At the front end of a servo motor's rotor, a ring closes the row of magnets and offers metal that can be removed for balancing. It sits on a shaft seat of 37.07 mm, in a space 12 mm long between the shaft's collar and the core. The magnets, which end right beside it, stand 65.9 mm across, and a glass bandage wound over them runs on for 3 mm over the ring. The stator's bore is 68 mm. The rotor weighs 5.9 kg, turns at up to 4,000 rpm, reaches about 110 °C and must meet balance grade G2.5, which allows 35 g mm in all. The ring must never come loose on the shaft. One goes into each of 3,000 motors a year.

Steel beside the magnets' ends would short-circuit part of their field, so the ring is aluminium, 6061-T6, turned from bar.

The bore is 37 mm, 0.07 mm tight. Aluminium grows more than the steel shaft: at 110 °C it loses 11.5 × 10⁻⁶ × 90 × 37 = 0.04 mm and still grips with 0.03 mm. The ring fills the 12 mm between collar and core. Its rim is 65.9 mm, level with the magnets, so the bandage runs onto it without a step.

Balance holes are drilled radially into the rim, 5 mm across and centred 7.5 mm from the core's face. Their edge is 2 mm clear of the bandage. A hole 4 mm deep removes 0.21 g at about 31 mm, or 6.6 g mm, a useful step against the 35 g mm allowed. Number, depth and angle differ from rotor to rotor; one hole is shown.

CAD program (FreeCAD, mm):

```python
"""Front end ring."""

import math
import FreeCAD as App
import Part
from FreeCAD import Vector

EDGE_BREAK = 0.4
ROTOR_D, BANDAGE_T = 66.5, 0.3
MAGNET_D = ROTOR_D - 2 * BANDAGE_T
RING_T = 12
FRONT_RING_BORE = 37
BALANCE_D, BALANCE_AT = 5, 7.5
FRONT_BALANCE = [(90, 4)]


def polar(radius, angle, z=0):
    a = math.radians(angle)
    return Vector(radius * math.cos(a), radius * math.sin(a), z)


def section(corners):
    """Half of a round piece's section, in (r, z)."""
    points = [Vector(r, 0, z) for r, z in corners]
    return Part.Face(Part.makePolygon(points + points[:1]))


def end_ring_profile(bore):
    """(r, z), with the face toward the core on z = 0."""
    r, rim = bore / 2, MAGNET_D / 2
    return [(r + 0.5, 0), (rim, 0), (rim, RING_T - EDGE_BREAK), (rim - EDGE_BREAK, RING_T), (r + 0.5, RING_T), (r, RING_T - 0.5), (r, 0.5)]


bore = FRONT_RING_BORE
balance = FRONT_BALANCE

ring = section(end_ring_profile(bore)).revolve(Vector(0, 0, 0), Vector(0, 0, 1), 360)
for angle, depth in balance:
    # from the bottom of the hole out to 1 mm past the rim
    bottom = polar(MAGNET_D / 2 - depth, angle, BALANCE_AT)
    ring = ring.cut(Part.makeCylinder(BALANCE_D / 2, depth + 1, bottom, polar(1, angle)))

result = ring
Part.show(result)
```
